- Core of a pipette's handle: it carries the swivelling tip manifold, the motor and the drive's slider.
- Datum: axis at the handle's underside; sizes in mm.
- Manifold: a 9.97 journal turns in it from -9.4 to 7.2, its flange against the lower end. The journal has a 0.5 chamfer at its top and a 0.4 fillet at the flange. A hand nut, M15 x 1, stops at -1.5.
- Handle shells: 2.1 floor with a 15.1 hole at 0; screws at ±11, height 24, across a 2.4 gap. Inside width 28.8 at the motor.
- Motor: seat at 41, screws at ±12.
- Slider: 10.7 across, underside moving from 9.9 to 29.9. Its 2 wide rear flag must not turn, and stops at 9.9.
- Ejector rod: 3, sliding 12.5 ahead of the axis; its spring stands at 41.
- Sensor board: 11.8 behind, screws at (-3.6, 8) and (3.6, 34.5).
- Tip loading: 100 N upward, or 80 N at 49.5 off axis.
- 3,000 a year.

Swivel, slider and motor share one axis, so one moulding holds all three. The off-centre load decides the material: 80 x 49.5 = 3,960 N mm presses on 15.5 mm of bore with 6 x 3,960 / (10 x 15.5²) = 10 MPa. PBT with 30% glass is strong enough for that.

- **Bearing:** a moulded bore has draft, so this one is reamed to a parallel 10 mm. Its mouth opens to 11.2 mm to lead the journal in and to clear the journal's fillet, which is 10.8 mm across where it meets the flange.
- **Slider's bore:** it widens from 11.1 to 11.8 mm toward the motor, which lets the mould's slide draw out.
- **Slot:** 2.2 mm wide, it keeps the flag from turning. Its floor at 9.9 mm is the lower stop, so nothing is set at assembly.
- **Waist:** a 17 mm shoulder and a 19 mm flange trap the shells' floor with 0.25 mm of play.
- **Ejector rod:** two 3.2 mm eyes, 36.2 mm apart between centres, guide it.

CAD program (OpenSCAD, mm):

```openscad
// Spine.

$fn = 96;

DRAFT = 0.6;
PILOT_D = 1.7;
CLEAR_D = 2.4;
BOSS_D = 4.4;
SHORT_SCREW = 6;
MAGNET_H = 4.5;
MAGNET_SEAT = 4.3;
BLOW_OUT = 3;
SPARE_TRAVEL = 0.5;
THREAD_D = 15;
NOSE_L = 9.4;
SHOULDER_D = 17;
SHOULDER_H = 1.5;
NUT_D = 19;
NECK_D = 10;
CAP_H = 2;
MAGNET_Z = 12.7;
CAP_Z = MAGNET_Z - CAP_H;
NECK_TOP = CAP_Z - BLOW_OUT - SPARE_TRAVEL;
SLIDER_Z = MAGNET_Z + MAGNET_H - MAGNET_SEAT;
FLAG_W = 2;
MOTOR_Z = 41;
MOTOR_EARS = [-12, 12];
ROD_D = 3;
ROD_Y = -12.5;
WALL = 2.1;
SPINE_FLANGE = 2.5;
SPINE_FLANGES = [WALL + 0.2, MOTOR_Z - SPINE_FLANGE];
LUG_Z = 24;
LUG_T = 2.4;
SHELL_SCREW_X = [-11, 11];
GRIP_BOARD_Y = 11.8;
GRIP_SCREWS = [[-3.6, 8], [3.6, 34.5]];
BOSS_L = 8;
eps = 0.01;

// An oblong with round ends at the given x positions.
module slot(ends, d) {
    hull()
        for (x = ends)
            translate([x, 0]) circle(d = d);
}

// A profile of [diameter, height] revolved about z.
module turned(points) {
    rotate_extrude()
        polygon([for (p = points) [p[0] / 2, p[1]]]);
}

module spine_bore() {
    turned([
        [0, -NOSE_L - eps],
        [NECK_D + 1.2 + 2 * eps, -NOSE_L - eps],
        [NECK_D, 0.6 - NOSE_L],
        [NECK_D, NECK_TOP],
        [11.1, NECK_TOP],
        [11.8, MOTOR_Z],
        [11.8, MOTOR_Z + eps],
        [0, MOTOR_Z + eps]
    ]);
}

// flange with the eye of the ejector rod
module flange() {
    linear_extrude(SPINE_FLANGE)
        difference() {
            union() {
                circle(d = NUT_D);
                polygon([[-2.6, ROD_Y], [2.6, ROD_Y], [6, -6], [-6, -6]]);
                translate([0, ROD_Y]) circle(r = 2.6);
            }
            translate([0, ROD_Y]) circle(r = ROD_D / 2 + 0.1);
        }
}

difference() {
    union() {
        translate([0, 0, -NOSE_L])
            cylinder(h = NOSE_L + MOTOR_Z, d = THREAD_D);
        translate([0, 0, -SHOULDER_H])
            cylinder(h = SHOULDER_H - 0.05, d = SHOULDER_D);

        for (z = SPINE_FLANGES)
            translate([0, 0, z]) flange();

        // motor ears
        translate([0, 0, MOTOR_Z - SHORT_SCREW])
            linear_extrude(SHORT_SCREW) slot(MOTOR_EARS, 4.2);

        // lugs between the shells
        translate([0, 0, LUG_Z])
            rotate([90, 0, 0])
                linear_extrude(LUG_T, center = true) slot(SHELL_SCREW_X, 5.4);

        // bosses for the sensor board's screws
        for (s = GRIP_SCREWS)
            translate([s[0], GRIP_BOARD_Y, s[1]])
                rotate([90, 0, 0])
                    cylinder(h = BOSS_L, d1 = BOSS_D, d2 = BOSS_D + 2 * BOSS_L * tan(DRAFT));
    }

    for (x = MOTOR_EARS)
        translate([x, 0, MOTOR_Z - SHORT_SCREW - eps])
            cylinder(h = SHORT_SCREW + 2 * eps, d = PILOT_D);

    for (x = SHELL_SCREW_X)
        translate([x, 0, LUG_Z])
            rotate([90, 0, 0])
                cylinder(h = 2 * LUG_T, d = CLEAR_D, center = true);

    for (s = GRIP_SCREWS)
        translate([s[0], GRIP_BOARD_Y + eps, s[1]])
            rotate([90, 0, 0])
                cylinder(h = SHORT_SCREW + eps, d = PILOT_D);

    spine_bore();

    // slot that keeps the slider from turning
    translate([-(FLAG_W + 0.2) / 2, 4.5, SLIDER_Z - BLOW_OUT])
        cube([FLAG_W + 0.2, 6, MOTOR_Z]);
}
```
